A parcel box hangs under our drone by four upright lugs, each locked by a sliding rod. Design the guide that holds the rod and leads the lug in. Four per aircraft, 80 a year.

Datum is the rod's axis at the lug. The rod is 6 mm thick and slides 14 mm. The frame's underside is 16 mm above and has two 3.4 mm holes, 11 mm to each side along the rod. The lug stands across the rod, 20 mm wide and 2 mm thick. Hung, its top is 7.5 mm above the axis; pushed 0.5 mm higher, its keyhole is centred on the rod, which is where loading should stop it. The box's lid is 21 mm below the axis. Blocks on the rod's ends stop against your end faces, 18 mm from the lug.

People push the box up by hand, up to 3 mm off. The lug pulls down with 25 N at worst. Rain, dust, -20 to +50 °C.

The guide must carry the rod close to the lug on both sides, so it is a 36 mm long block with a fork cut across it. The rod bridges only the fork's 5 mm, and 25 N hardly bends it. The bore is 6.4 mm, loose enough for dirt.

The fork is 21 mm wide, which gives the 20 mm lug 0.5 mm a side. Below, it flares to 28 x 9 mm, so a lug 3 mm off in either direction is still caught. Its roof is 8 mm above the axis and stops the lug exactly where its keyhole is centred. A wider block round the fork, 31 x 13 mm, gives the cheeks their thickness.

Such a shape, 80 times a year, suits printing in ASA. It is printed on the face that meets the frame, nearly solid. Two M3 inserts in that face take screws from above.

CAD program (CadQuery, mm):

```python
"""Latch guide. A fork for one lug, with cheeks and a flared mouth; the origin is on the rod's axis."""

import cadquery as cq

LEAD_IN = 0.4
LOWER_T = 1.2
BELLY_T = 0.8
LOWER_TOP = 307
LOWER_Z = LOWER_TOP - LOWER_T
BELLY_Z = LOWER_Z - BELLY_T
ROD_Z = 289
LUG_TOP = 7.5
GUIDE, GUIDE_LOW, GUIDE_SCREW, GUIDE_BORE = (18, 36), 8, 11, 6.4
FORK, FORK_MOUTH, FORK_BLOCK, FORK_FLARE, FORK_ROOF = (21, 5), (28, 9), (31, 13), 5, LUG_TOP + 0.5  # at its roof the keyholes are centred

top = BELLY_Z - ROD_Z
base = cq.Workplane("XY", origin=(0, 0, -GUIDE_LOW))

block = (
    base.box(*FORK_BLOCK, top + GUIDE_LOW, centered=(True, True, False))
    .edges("|Z")
    .fillet(2)
)
fork = (
    cq.Workplane("XY", origin=(0, 0, FORK_ROOF))
    .rect(*FORK)
    .workplane(offset=FORK_FLARE - GUIDE_LOW - FORK_ROOF)
    .rect(*FORK)
    .workplane(offset=-FORK_FLARE)
    .rect(*FORK_MOUTH)
    .loft(ruled=True)
)

# The rod's bore, with a chamfer at each mouth
r = GUIDE_BORE / 2
end = GUIDE[1] / 2
wall = FORK[1] / 2
bore = (
    cq.Workplane("XY")
    .polyline([
        (0, -end),
        (r + LEAD_IN, -end),
        (r, -end + LEAD_IN),
        (r, -wall - LEAD_IN),
        (r + 2 * LEAD_IN, -wall + LEAD_IN),
        (r + 2 * LEAD_IN, wall - LEAD_IN),
        (r, wall + LEAD_IN),
        (r, end - LEAD_IN),
        (r + LEAD_IN, end),
        (0, end),
    ])
    .close()
    .revolve(360, (0, 0, 0), (0, 1, 0))
)

guide = (
    base.box(*GUIDE, top + GUIDE_LOW, centered=(True, True, False))
    .edges("<Z and |Y")
    .chamfer(3)
    .union(block)
    .cut(fork)
    .cut(bore)
    .faces(">Z")
    .workplane(origin=(0, 0, top))
    .pushPoints([(0, GUIDE_SCREW), (0, -GUIDE_SCREW)])  # M3 inserts
    .hole(4, 8.5)
)

result = guide
```
